Four M8 screws hold a torch arm to the 5 mm mild steel side wall of a welding positioner's head, and the wall alone is too thin for their threads; this part backs it from inside. The screws stand 32 mm apart across and at 12 and 63 mm above the wall's lower edge, and reach 12.4 mm in from the wall's outer face; from the middle of the pattern a cheek plate stands 26 mm to one side and a cut-out in the wall 30 mm to the other, and the wall is flat up to 81 mm. With the table vertical, the torch stand is allowed 40 N acting 0.5 m out, or 20 N m on the joint, and 1,000 pieces are wanted yearly.

An M8 nut is 6.8 mm high, and a 5 mm wall offers less thread than that. An 8 mm pad behind it brings the total to 13 mm, so the whole 12.4 mm of each screw is in thread. The load itself is modest: 20 N m over rows 51 mm apart is 392 N, or 196 N a screw.

The pad is laser-cut S235, like the wall in composition, and is welded to it. Its four holes are tapped together with the wall's after welding. Tapped separately, the two threads would not run on into each other and the screws would bind.

One plate of 50 x 69 mm carries all four threads, with 9 mm from each hole's centre to the nearest edges. At that width it still clears the cheek plate by 1 mm. The corners are rounded to 4 mm.

CAD program (OpenSCAD, mm):

```openscad
// Arm pad. Lengthens the threads in the head's side wall.
// The wall's lower edge is at y = CRADLE_LOW, 50 mm below the origin, and the face at z = CHEEK_T lies against the wall.

$fn = 96;

CRADLE_LOW = -50;
CHEEK_T = 8;
ARM_W = 50;
ARM_SCREWS = [for (x = [-16, 16], z = [13, -38]) [x, z]];
eps = 0.01;

// A rectangle from corner to corner, its corners rounded by r.
module rect(x0, y0, x1, y1, r) {
    translate([x0 + r, y0 + r])
        offset(r = r)
            square([x1 - x0 - 2 * r, y1 - y0 - 2 * r]);
}

module hole(d, z0, z1, at = [[0, 0]]) {
    for (p = at)
        translate([p[0], p[1], z0 - eps])
            cylinder(d = d, h = z1 - z0 + 2 * eps);
}

difference() {
    linear_extrude(CHEEK_T)
        rect(-ARM_W / 2, CRADLE_LOW + 3, ARM_W / 2, 22, 4);
    hole(8, 0, CHEEK_T, ARM_SCREWS);
}
```
